Beside each ankle of a leg brace, a metal fork end up to 26 mm across sits on an 8 mm pin next to a shoe's metal pivot eye, 24 mm across, and something has to part the two and shield the wearer's ankle from the fork's edges. The fork's flat face is the datum: the eye starts 2.2 mm from it, and on one side the fork's flat ends 25 mm from the pin's axis, where a thicker neck begins. The eye swings up to 35° at every step, dry and indoors, and twelve pieces are needed a year.

The piece works as a washer and as padding, which leather does in one layer without oil. At 2 mm thick it leaves 0.2 mm of play, so the eye turns freely.

The disc is 48 mm across. It reaches 11 mm past the fork's edge and 12 mm past the eye's, so leather screens the fork from the ankle. At 24 mm radius it still lies flat, 1 mm short of the thicker neck. The 8.2 mm hole clears the pin.

It is cut flat from sheet and glued to the fork, so that only the face towards the eye rubs.

The part in build123d (millimetres):

```python
"""Ankle pad."""

from collections import namedtuple
from build123d import *

Fork = namedtuple("Fork", "ball width throat neck length pin")
OUTER_FORK = Fork(ball=26, width=13, throat=12, neck=20, length=34, pin=8)
PAD_D, LEATHER = 48, 2


def half_section(*corners):
    """Half the section of a turned piece, from corners (diameter, z) or (diameter, z, chamfer)."""
    points, outline = [Vector(corner[0] / 2, corner[1]) for corner in corners], []
    for k, (corner, point) in enumerate(zip(corners, points)):
        neighbours = (points[k - 1], points[(k + 1) % len(points)])
        outline += [point + (n - point).normalized() * corner[2] for n in neighbours] if len(corner) > 2 else [point]
    with BuildSketch(Plane.XZ) as section:
        Polygon(*outline, align=None)
    return section.sketch


def turned(*corners):
    with BuildPart() as piece:
        revolve(half_section(*corners), Axis.Z)
    return piece.part


outside = PAD_D
bore = OUTER_FORK.pin + 0.2
length = LEATHER
edge = 0
low = 0

edge = (edge,) if edge else ()

result = turned((bore, low), (outside, low, *edge), (outside, low + length, *edge), (bore, low + length))
```
